- Screwed end of a cable swivel that floats in a pool. It lets one lead in, seals it and holds the slip ring in place.
- Datum: the axis, and the slip ring's flange face, 0; outward is positive.
- Slip ring flange: 32 mm across; it must be clamped, with its middle free for wires.
- Housing: bore 32.3 mm near the flange and about 33 mm further out, M35 × 1.5 thread from 24 to 35, plain 35.2 mm sealing bore up to the mouth at 39.7; about 39 mm outside.
- Lead: 7 mm, with a rubber grommet 12.8 × 7.5 mm and, behind it, a crimped ferrule with an 11.6 mm flange.
- A pull of 100 N on the lead presses the ferrule on the grommet.
- Tightened by hand; 2.5 m of water.
- One per set: 30,000 a year.

The cap has to clamp a flange 40 mm inside the housing, so it carries a long hollow spigot, about 32 mm across. This reaches the flange while 0.3 mm is still open at the mouth, so the clamping is certain.

The O-ring, 32 × 2, sits in a groove beside the head and is squeezed 20 % in the plain bore. Moulding would leave a parting line across groove and thread, so both are turned afterwards.

Inside, a pocket 15.5 mm deep narrows from 12.5 to 12.1 mm and squeezes the grommet onto the lead. The end wall is 3 mm thick with a 7.4 mm hole. A 100 N pull, spread by the grommet, shears it round the pocket's floor at 100 / (π × 12.1 × 3) = 0.88 MPa.

The head is 38 mm across with eight flutes for wet fingers. Acetal turns cleanly and hardly swells in water.

The model, in build123d:

```python
"""Swivel cap. Screwed in on an O-ring; its long spigot clamps the slip ring's flange on the housing's ledge.

Here z starts at the head's outer end and runs inward; the brief's datum, the flange face, lies at z = 52."""

import math
from build123d import *

DRAFT = 1
LEAD_D = 7
SWIVEL_D = 38
ADD = Mode.ADD
CUT = Mode.SUBTRACT


def raise_sketch(sketch, z0, z1, mode=ADD, draft=0, at=Plane.XY):
    """Extrudes a sketch from z0 to z1 of the plane, narrowing by the draft."""
    way = at.z_dir * math.copysign(1, z1 - z0)
    faces = [at.offset(z0).location * face for face in sketch.faces()]
    extrude([face if face.normal_at().dot(way) > 0 else -face for face in faces], amount=abs(z1 - z0), taper=draft, mode=mode)


def outline(points, r=0, grow=0):
    """A polygon with its corners rounded by r, grown outward."""
    anticlockwise = sum(a[0] * b[1] - a[1] * b[0] for a, b in zip(points, [*points[1:], points[0]])) > 0
    with BuildSketch() as plan:
        with BuildLine():
            Polyline(*(points if anticlockwise else points[::-1]), close=True)
        make_face()
        if grow:
            offset(amount=grow, kind=Kind.INTERSECTION)
        if r:
            fillet(plan.vertices(), r)
    return plan.sketch


def turned(profile, mode=ADD):
    """Revolves a closed profile of (radius, z) about z."""
    revolve(Plane.XZ.location * outline(profile), Axis.Z, mode=mode)


SWIVEL_BORE = 33.2
SLIP_RING_Z = 52
GROMMET_D = 12.8
GROMMET_SEAT = 15.5
CAP_HEIGHT, CAP_THREAD_D, CAP_THREAD_END, CAP_RING_ROOT, CAP_GROOVE_Z, CAP_GROOVE = 12, 35, 25, 32, 13, 3
threaded = True

r, bore, seat, major, top = SWIVEL_D / 2, SWIVEL_BORE / 2, GROMMET_D / 2, CAP_THREAD_D / 2, 3 + GROMMET_SEAT
groove = [(major, CAP_GROOVE_Z), (CAP_RING_ROOT / 2, CAP_GROOVE_Z), (CAP_RING_ROOT / 2, CAP_GROOVE_Z + CAP_GROOVE), (major, CAP_GROOVE_Z + CAP_GROOVE)]
thread = [(major, CAP_HEIGHT), *groove, (major, CAP_THREAD_END - 1), (major - 1, CAP_THREAD_END)] if threaded else [(major + 0.35, CAP_HEIGHT), (major + 0.2, CAP_THREAD_END)]
with BuildPart() as cap:
    turned([(LEAD_D / 2 + 0.2, 0), (r - 5, 0), (r - 0.2, 5), (r, CAP_HEIGHT), *thread, (bore - 0.3, CAP_THREAD_END), (bore - 0.6, SLIP_RING_Z), (bore - 2.1, SLIP_RING_Z), (bore - 2.55, 6), (r - 6, 3),
            (seat + 2.2, 3), (seat + 1.9, top), (seat - 0.15, top), (seat - 0.35, 3), (LEAD_D / 2 + 0.2, 3)])
    with BuildSketch(mode=Mode.PRIVATE) as flutes:
        with PolarLocations(r + 1.4, 8):
            Circle(3.5)
    raise_sketch(flutes.sketch, 0, 9.5, CUT, DRAFT)

result = cap.part
```
